- Front board at the head of the left tower of a classical TV unit. It hides the tower's upper decks and carries a Greek-key ornament that is read from across the room.
- Datum: middle of the width, lower edge, rear face.
- It covers a tower 250 wide, from the datum up to the tower's top at 185. A door's upper edge is 9 below.
- Behind it are the front edges of two tower walls, each 18 wide and centred at ±116. They carry 8 mm dowels that stand 11 out, at heights 45 and 141.
- A recessed frieze follows on the right. Its horizontal ornament lines are at heights 25, 60, 95, 130 and 165, and the key should open towards it.
- No load beyond its own weight and a hand pulling at the edge.
- 300 are needed a year.

The ornament leads here. I cut it into the board as a V-groove, 10 wide and 5 deep, with a 90° cutter, so there are no strips to mitre and glue. MDF gives clean groove walls in every direction, which solid timber would not across its grain.

The board is 250 × 185 × 18 and covers the tower exactly. One continuous line enters from the right edge at height 25 and winds inward on the frieze's five levels, 35 apart. Its outer uprights are at ±102 and the inner ones at ±70.

Four dowel holes in the rear are 8 across and 12 deep, which leaves 6 to the front. The groove's nearest upright passes 5 to the side of them, so the two cuts never meet. The front edges have a 2 mm round, which holds lacquer better than a sharp corner.

The model, in FreeCAD:

```python
"""Left cap."""

import FreeCAD as App
import Part
from FreeCAD import Vector

BOARD = 18
EASE = 2  # round on the edges that hands meet
DOWEL_D = 8
DOWEL_FACE = 12
TOWER_W = 250
FRIEZE_H = 185
CAP_DOWELS = (45, 141)  # above the cap's lower edge
GROOVE, KEY_FOOT, KEY_STEP = 10, 25, 35
KEY_OUT, KEY_IN, KEY_END = 102, 70, 45
CAP_KEY = [(TOWER_W / 2 + GROOVE, 0), (-KEY_OUT, 0), (-KEY_OUT, 4), (KEY_OUT, 4), (KEY_OUT, 1),
           (-KEY_IN, 1), (-KEY_IN, 3), (KEY_IN, 3), (KEY_IN, 2), (-KEY_END, 2)]
REAR = Vector(0, 1, 0)


def key_line(key):
    return [Vector(x, -BOARD, KEY_FOOT + row * KEY_STEP) for x, row in key]


def carve(body, line):
    """Cuts a V-groove with mitred corners along a line on a front face."""
    for a, b in zip(line, line[1:]):
        along, half = b - a, GROOVE / 2
        length = along.Length
        wedge = Part.makeWedge(-half, 0, -half, 0, 0, length + half, half, half, 0, length)
        wedge.Placement = App.Placement(a, App.Rotation(along, REAR, along.cross(REAR), "XYZ"))
        body = body.cut(wedge).removeSplitter()
    return body


cap = Part.makeBox(TOWER_W, BOARD, FRIEZE_H, Vector(-TOWER_W / 2, -BOARD, 0))
front_edges = [e for e in cap.Edges if e.CenterOfMass.y < -BOARD + EASE]
cap = cap.makeFillet(EASE, front_edges)
cap = carve(cap, key_line(CAP_KEY))
cap = cap.cut([
    Part.makeCylinder(DOWEL_D / 2, DOWEL_FACE, Vector(s * (TOWER_W - BOARD) / 2, 0, z), -REAR)
    for s in (-1, 1) for z in CAP_DOWELS
])

result = cap
Part.show(result)
```
